The front wheel of a toy's track unit sits in a swinging arm made of two halves; this is the outer one. From the wheel axis: u aft, v up, w outward from the belt's middle; mm.

- Inner half: two Ø5.6 posts with screw pilots, tips at w -1, at u/v 77.5/0 and 41.5/-6.5.
- Wheel: hub face at w 13.5, on a Ø5 axle that ends at w 17.5 with an M2.5 thread.
- Hinge: fixed Ø3 pin at 59/6.
- Belt roller: Ø3 pin at 82/-20.3, end at w 15; hub face at w 9.5.
- Cover: inner face at w 19.2, front edge at u 8.4 between v ±14.6; ahead of that edge the arm may stand further out. Its two pillars, Ø8.7, stand at 50/±16.5 and pass through the arm.
- Motion: 0 to 45°, wheel upward, with a positive stop at each end.
- The belt's inside runs 37 from the wheel axis.
- Load: 50 N sideways at the axle, shared with the inner half.
- 50,000 a year, in grit.

The pillars are in the way of the swing, so I let them do a job. Each runs in a curved slot centred on the hinge, 9.3 mm wide, and the slot's ends stop the arm at 0 and 45°. No separate stop is needed.

The half is a shallow shell of ABS, moulded with 1.5 mm walls. Round the hub they vary: the spokes and the floor aft of the hub are 2.8 mm thick and may show sinks. Near u 8 the boss is cut away over the recess behind the hub, and at its full depth the recess would leave a strip of only 0.9 mm there. Aft of u 6 it is therefore 0.6 mm shallower, which leaves 1.5 mm; from the corner of this step to the foot of the cut, at u 7.2 or more, there is also about 1.5 mm. The half's outline is a disc of 32.6 mm radius round the wheel, joined to a tail of 27.6 mm. The disc stays inside the belt. A lobe reaches out to the roller's pin and holds it in a blind seat.

On the hinge pin only the outermost 2.8 mm of the bore is close, at 3.2 mm; further in it opens to 3.55. The arm thus bears far from the middle plane, where a side load tilts it least. A small boss at w 19.0 runs against the cover, and the rest of the face keeps 0.5 mm off it. The dummy damper is cut flat at w 18.6, 0.6 mm off: left round, its collars at u 31 and v ±27 would reach w 19.0, only 0.2 mm off, and rub on the cover when a side load tilts the arm.

The axle sits in a socket and is screwed through the hub, with the screw head sunk. Two tubes drop over the inner half's posts.

The part in FreeCAD (millimetres):

```python
"""Left outer arm."""

import math
import FreeCAD as App
import Part
from FreeCAD import Vector

HINGE_U, HINGE_V = 59, 6            # arm hinge behind the front axle; it lies above the line of the axles, so that the belt stays taut as the arm lifts
ARM_LIFT = 45
SIDES = -1, 1
WALL = 1.5
DRAFT, BOSS_DRAFT = 1, 0.6
BEVEL = 25                          # slope of the flanks of a relief
POST_R = 2.8
TUBE_R, TUBE_SOCKET = 4.15, 1.2     # screw tube, and the socket that centres it on its post
HEAD_ROOM_R, SHANK_ROOM_R = 2.7, 1.42
RUNNING = 0.2
SLIP = 0.04
PIN_LEAD = 0.7                      # mouth of a seat that is closed blind over its pin
HINGE_PIN = (3, 45)
ROLLER_PIN = (3, 30)
PIN_FLOAT = 0.2                     # at each end of a pin
WHEEL_HUB_W = 13.5
AXLE_D = 5
AXLE_L = 35
KNEE = (82, -20.3)
KNEE_HUB_W = 9.5
PLATE_IN = 19.2
POD_SCREWS = [(50, 16.5), (50, -16.5), (116.5, 13.4), (116.5, -13.4)]
POD_JOIN = -1
PLATE = [(8.4, 14.6), (23.5, 19.4), (29.5, 26.8), (57, 26.2), (65, 35), (73, 35), (104, 33.7), (108, 29.8), (153, 28.3), (160, 21.8), (196, 19.5)]
DISC_R, ARM_TAIL_R = 32.6, 27.6
ARM_WALL_U, ARM_WALL_V = (28, 64), 25
ARM_RIM, ARM_EDGE, ARM_IN, ARM_OUT = 14.2, 16.2, 17.2, 18.7
ARM_BEVEL, RING_R, BOSS_R, HUB_R = 6.3, 19.6, 10.6, 5.7
BOSS_TOP, ARM_HUB_TOP = 20.4, 23
HUB_STEP = 6                        # aft of it the recess behind the hub is shallower, to leave a full wall where the boss is cut away
AXLE_SEAT = AXLE_L / 2 + WALL
NOTCHES = [(88, 9), (-88, 9), (152, 9), (-152, 9)]              # angle, width
BARREL = (30, 44.5), 27, 4.5        # from and to, place, radius
COLLARS = (29.7, 31.7), (36.2, 38.2), (42.8, 44.8)              # round the barrel: the outer half has only the first
HUB_BAR = [(4, -3.2), (7, -3.2), (7, 3.2), (4, 3.2)], 21.8
PISTON_ROD = [(44, 25.8), (56, 25.8), (56, 28.9), (44, 28.9)]
ARM_SCREWS, ARM_JOIN = [(77.5, 0), (41.5, -6.5)], POD_JOIN
LOBE_R, LOBE_L = 5.8, 14            # carries the knee roller's pin


def sin(angle):
    return math.sin(math.radians(angle))


def cos(angle):
    return math.cos(math.radians(angle))


def tan(angle):
    return math.tan(math.radians(angle))


def polar(radius, angle, at=(0, 0)):
    return at[0] + radius * cos(angle), at[1] + radius * sin(angle)


def flip(points):
    return [(x, -y) for x, y in reversed(points)]


def pair(points):
    return [points, flip(points)]


def box(x0, x1, y0, y1):
    return [(x0, y0), (x1, y0), (x1, y1), (x0, y1)]


def turn(points, angle, at=(0, 0)):
    return [(at[0] + x * cos(angle) - y * sin(angle), at[1] + x * sin(angle) + y * cos(angle)) for x, y in points]


def inset(points, distance):
    """The outline with each side moved inward."""
    corners = [Vector(x, y, 0) for x, y in points]
    sides = list(zip(corners, corners[1:] + corners[:1]))
    hand = math.copysign(1, sum(a.cross(b).z for a, b in sides))
    normals = [Vector(0, 0, hand).cross(b - a).normalize() for a, b in sides]
    moved = [p + (m + n) * (distance / (1 + m.dot(n))) for p, m, n in zip(corners, normals[-1:] + normals, normals)]
    return [(p.x, p.y) for p in moved]


def pad(points, z0, z1, slope=DRAFT):
    """A drafted pad or pocket that has the outline at z0 and narrows toward z1."""
    wires = []
    for z in (z0, z1):
        corners = [Vector(x, y, z) for x, y in inset(points, abs(z - z0) * tan(slope))]
        wires.append(Part.makePolygon(corners + corners[:1]))
    return Part.makeLoft(wires, True, True)


def turned(profile, at=(0, 0)):
    """A body of revolution from (radius, z) corners."""
    corners = [Vector(r, 0, z) for r, z in profile]
    face = Part.Face(Part.makePolygon(corners + corners[:1]))
    return face.revolve(Vector(0, 0, 0), Vector(0, 0, 1), 360).translated(Vector(at[0], at[1], 0))


def cone(at, radius, z0, z1, slope=DRAFT):
    """A drafted round boss or recess that has the radius at z0 and narrows toward z1."""
    return turned([(0, z0), (radius, z0), (radius - abs(z1 - z0) * tan(slope), z1), (0, z1)], at)


def ring(at, inner, outer, z0, z1, slope=DRAFT):
    lean = abs(z1 - z0) * tan(slope)
    return turned([(inner, z0), (outer, z0), (outer - lean, z1), (inner + lean, z1)], at)


def seat(at, diameter, mouth, floor, lead=0.3, slope=0, flare=0.3):
    """A hole for a pin, bush or screw, with a lead-in at its mouth."""
    r, start = diameter / 2, mouth + math.copysign(lead, floor - mouth)
    return turned([(0, mouth), (r + flare, mouth), (r, start), (r - abs(floor - start) * tan(slope), floor), (0, floor)], at)


def blind_seat(at, pin, mouth, floor):
    """The seat that is closed over a standing pin."""
    return seat(at, pin[0] + SLIP, mouth, floor, PIN_LEAD, flare=PIN_LEAD)


def tube_radius(z, end):
    return TUBE_R + (z - end + TUBE_SOCKET) * tan(BOSS_DRAFT)


def tube(at, root, end):
    return cone(at, tube_radius(root, end), root, end - TUBE_SOCKET, BOSS_DRAFT)


def tube_bore(at, face, end):
    """Socket, screw hole and head recess of a screw tube that rests on a post at z = end."""
    rim, floor = end - TUBE_SOCKET, end + WALL
    return turned([(0, rim), (POST_R + 0.25, rim), (POST_R + 0.05, end), (SHANK_ROOM_R, end), (SHANK_ROOM_R, floor), (HEAD_ROOM_R, floor),
                   (HEAD_ROOM_R + (face - floor) * tan(BOSS_DRAFT), face), (0, face)], at)


def chain(x0, r0, x1, r1, z):
    """The outline round two circles on the x axis, from the front to the rear."""
    angle = math.degrees(math.acos((r0 - r1) / (x1 - x0)))
    front = [Vector(*polar(r0, a, (x0, 0)), z) for a in (angle, 180, -angle)]
    rear = [Vector(*polar(r1, a, (x1, 0)), z) for a in (-angle, 0, angle)]
    return Part.Wire([Part.Arc(*front).toShape(), Part.LineSegment(front[2], rear[0]).toShape(),
                      Part.Arc(*rear).toShape(), Part.LineSegment(rear[2], front[0]).toShape()])


def slab(x0, r0, x1, r1, levels):
    """A chain outline lofted through levels of (z, inset)."""
    return Part.makeLoft([chain(x0, r0 - d, x1, r1 - d, z) for z, d in levels], True, True)


HINGE = HINGE_U, HINGE_V
SLOT_TUBE_R = tube_radius(ARM_OUT, POD_JOIN)
ROLLER_PIN_END = ROLLER_PIN[1] / 2 + PIN_FLOAT


def from_hinge(at):
    """Distance and direction of a place from the arm's hinge."""
    return math.dist(at, HINGE), math.degrees(math.atan2(at[1] - HINGE_V, at[0] - HINGE_U))


def arm_slots(radius, play=0.3):
    """The slots in which the pod's front pillars run; their ends are the arm's stops."""
    r = radius + play
    slots = []
    for distance, start in map(from_hinge, POD_SCREWS[:2]):
        short = math.degrees(0.28 / distance)
        a0, a1 = start + short, start + ARM_LIFT - short
        outer = [Vector(*polar(distance + r, a, HINGE), 0) for a in (a0, (a0 + a1) / 2, a1)]
        inner = [Vector(*polar(distance - r, a, HINGE), 0) for a in (a1, (a0 + a1) / 2, a0)]
        first = Vector(*polar(r, a0 - 90, polar(distance, a0, HINGE)), 0)
        last = Vector(*polar(r, a1 + 90, polar(distance, a1, HINGE)), 0)
        slots.append(Part.Face(Part.Wire([Part.Arc(*outer).toShape(), Part.Arc(outer[2], last, inner[0]).toShape(),
                                          Part.Arc(*inner).toShape(), Part.Arc(inner[2], first, outer[0]).toShape()])))
    return slots


def lobe(levels):
    """The lobe of the arm's tail that reaches out to the knee roller."""
    body = slab(-LOBE_L, LOBE_R, 0, LOBE_R, levels)
    return body.rotated(Vector(0, 0, 0), Vector(0, 0, 1), from_hinge(KNEE)[1]).translated(Vector(KNEE[0], KNEE[1], 0))


def barrel(radius, start, end, side):
    """One half of the dummy damper on the arm's edge."""
    place = side * BARREL[1]
    body = Part.makeCylinder(radius, end - start, Vector(start, place, ARM_RIM), Vector(1, 0, 0))
    # cut flat, so that the collars too stay clear of the cover
    return body.common(pad(box(start, end, place - 6, place + 6), ARM_RIM, ARM_OUT - 0.1, 4))


def arm_half(collars):
    """What the outer and the inner half of an arm have in common."""
    centre, (start, end) = (0, 0), BARREL[0]
    face = lambda levels: slab(0, DISC_R, HINGE_U, ARM_TAIL_R, levels)
    walls = [pad(p, ARM_IN + 0.3, 0, BOSS_DRAFT).common(face([(0, 0.4), (ARM_EDGE, 0.4), (ARM_OUT - 0.4, ARM_BEVEL)]))
             for p in pair(box(*ARM_WALL_U, ARM_WALL_V - WALL, ARM_WALL_V))]
    swing = cone(HINGE, math.dist(PLATE[0], HINGE) + 0.6, BOSS_TOP + 0.1, ARM_OUT, 3)
    half = face([(ARM_RIM, 0), (ARM_EDGE, 0.08), (ARM_OUT, ARM_BEVEL)]).fuse(lobe([(ARM_RIM, 0), (ARM_OUT, 0.15)])).removeSplitter()
    half = half.fuse([barrel(BARREL[2], start, end, s) for s in SIDES]
                     + [barrel(BARREL[2] + 0.3, *collar, s) for collar in collars for s in SIDES]
                     + [pad(p, ARM_RIM, ARM_OUT - 1, 12) for p in pair(PISTON_ROD)]).removeSplitter()
    half = half.cut([face([(ARM_RIM, WALL), (ARM_IN, ARM_BEVEL + 0.7)]), lobe([(ARM_RIM, WALL), (ARM_IN, WALL + 0.1)])])
    half = half.cut([pad(p, ARM_RIM, ARM_EDGE + 0.5, 15) for p in pair(box(start + WALL, end - WALL, ARM_WALL_V + 0.1, BARREL[1] + 2.8))])
    half = half.fuse(walls).removeSplitter()
    half = half.cut([pad(turn(box(DISC_R - 1, DISC_R + 2, -w / 2, w / 2), a), ARM_OUT, ARM_RIM - 0.1, 2) for a, w in NOTCHES[2:]])
    # hub with its bar, on a D-shaped boss
    half = half.fuse(cone(centre, RING_R + WALL, ARM_IN + 0.1, ARM_IN - 1.3, 20)).removeSplitter()
    boss = slab(0, BOSS_R, 12, BOSS_R, [(ARM_OUT - 0.1, 0), (BOSS_TOP, 0.8)])
    half = half.fuse(boss.cut(swing).cut(pad(box(8.2, 30, -15, 15), ARM_OUT - 0.2, BOSS_TOP + 1, 0))).removeSplitter()
    half = half.fuse([cone(centre, HUB_R + 0.1, ARM_OUT, ARM_HUB_TOP, 2), pad(HUB_BAR[0], ARM_OUT, HUB_BAR[1], 3)]).removeSplitter()
    recess = turned([(0, ARM_IN - 1.3), (BOSS_R - 1.7, ARM_IN - 1.3), (BOSS_R - 1.8, ARM_IN + 0.6), (0, ARM_IN + 0.6)])
    half = half.cut(recess.cut(pad(box(HUB_STEP, BOSS_R, -BOSS_R, BOSS_R), ARM_IN, ARM_OUT, -DRAFT)))
    # seats of the axle, the hinge pin and the roller's pin
    half = half.fuse([cone(centre, 4.4, ARM_OUT, WHEEL_HUB_W + 0.3), cone(HINGE, 5, ARM_IN + 0.1, 0, BOSS_DRAFT),
                      cone(HINGE, 3.3, ARM_OUT - 0.1, PLATE_IN - 0.2), cone(KNEE, 3.1, ARM_IN + 0.1, KNEE_HUB_W + 0.2)]).removeSplitter()
    half = half.cut([seat(centre, AXLE_D + 0.05, WHEEL_HUB_W + 0.3, AXLE_L / 2, 0.9), cone(centre, SHANK_ROOM_R, ARM_IN, ARM_HUB_TOP, 0),
                     cone(centre, HEAD_ROOM_R + 0.1, ARM_HUB_TOP, AXLE_SEAT), seat(HINGE, HINGE_PIN[0] + RUNNING, PLATE_IN - 0.2, ARM_IN - 1),
                     seat(HINGE, 3.55, 0, ARM_IN - 1, slope=BOSS_DRAFT), blind_seat(KNEE, ROLLER_PIN, KNEE_HUB_W + 0.2, ROLLER_PIN_END)])
    # gaps between the plates of the rim
    core = face([(ARM_RIM - 1, -2), (ARM_EDGE - 1.2, -1.3), (ARM_OUT - 0.6, ARM_BEVEL + 0.5)])
    return half.cut([pad(turn(box(DISC_R - ARM_BEVEL, DISC_R + 1, -w / 2, w / 2), a), ARM_EDGE - 1, ARM_OUT + 1, -3).cut(core) for a, w in NOTCHES])


def make_left_outer_arm():
    spoke = box(BOSS_R - 1.5, RING_R + 0.5, -2.9, 2.9)
    dish = ring((0, 0), BOSS_R + 0.1, RING_R, ARM_OUT, ARM_OUT - 1.3, BEVEL).cut(pad(box(0, 30, -BOSS_R - 0.2, BOSS_R + 0.2), ARM_IN, ARM_HUB_TOP, 0))
    arm = arm_half(COLLARS[:1])
    arm = arm.cut(dish.cut([pad(turn(spoke, a), ARM_IN, ARM_OUT + 0.1, 8) for a in (60, 120, 180, 240, 300)]))
    arm = arm.fuse([tube(at, ARM_IN + 0.1, ARM_JOIN) for at in ARM_SCREWS]).removeSplitter()
    arm = arm.cut([tube_bore(at, ARM_OUT, ARM_JOIN) for at in ARM_SCREWS])
    arm = arm.cut([slot.translated(Vector(0, 0, ARM_RIM)).extrude(Vector(0, 0, 6)) for slot in arm_slots(SLOT_TUBE_R)])
    return arm.removeSplitter()


result = make_left_outer_arm()
Part.show(result)
```
